- The boat hangs from three lifting eyes. Each eye screws into a metal block on one side of an upright ASA web 15 mm thick; this part lies on the web's other side, under the bolt heads.
- Datum: the floor's underside, and the eye's centreline.
- Four M10 cap screws (heads 16 mm) pass at 30 and 60 mm to each side, 25.4 mm below the floor.
- At one web a cable opening begins 56 mm below the floor and must stay free.
- Load: 40% of 1,200 kg on the worst eye, doubled for snatch, is 9.4 kN. It pulls 25.4 mm off the web and pries over the block's 25.4 mm half height, so each screw sees about 2.4 kN.
- Damp, salty air. 30 a year.

The web is the weak material. A bare 16 mm head round an 11 mm hole bears on 106 mm², so 2.4 kN would press the ASA with 22 MPa before any tightening is added. A common plate under all four heads spreads the 9.4 kN over about 6,900 mm², or 1.4 MPa on average.

The plate is 150 x 48.8 mm. Centred on the screws, it stops 1 mm short of the floor and ends 49.8 mm below it, clear of the cable opening. The 150 mm length leaves 15 mm beyond the outer hole centres.

It is 6.35 mm thick, with plain 11 mm holes, since the threads are in the block. Laser cutting 6061-T6 gives outline and holes in one step. Anodising protects it, and one drawing serves all three eyes.

CAD program (build123d, mm):

```python
"""Eye plate.

The origin is on the eye's centreline, 25.4 below the floor's underside, on the face that lies against the web.
x runs along the web, y points up to the floor, and z points away from the web.
"""

from build123d import *

EYE_BLOCK, EYE_BLOCK_LENGTH, EYE_BLOCK_BOLTS, EYE_PLATE_T = 50.8, 150, (-60, -30, 30, 60), 6.35
CLEAR = {3: 3.4, 4: 4.5, 5: 5.5, 6: 6.6, 8: 9, 10: 11, 12: 13.5}
width = EYE_BLOCK_LENGTH
length = EYE_BLOCK - 2
thickness = EYE_PLATE_T
holes = [(x, 0) for x in EYE_BLOCK_BOLTS]
d = CLEAR[10]
corner = 6

with BuildPart() as part:
    with BuildSketch():
        RectangleRounded(width, length, corner)
        with Locations(*holes):
            Circle(d / 2, mode=Mode.SUBTRACT)
    extrude(amount=thickness)

result = part.part
```
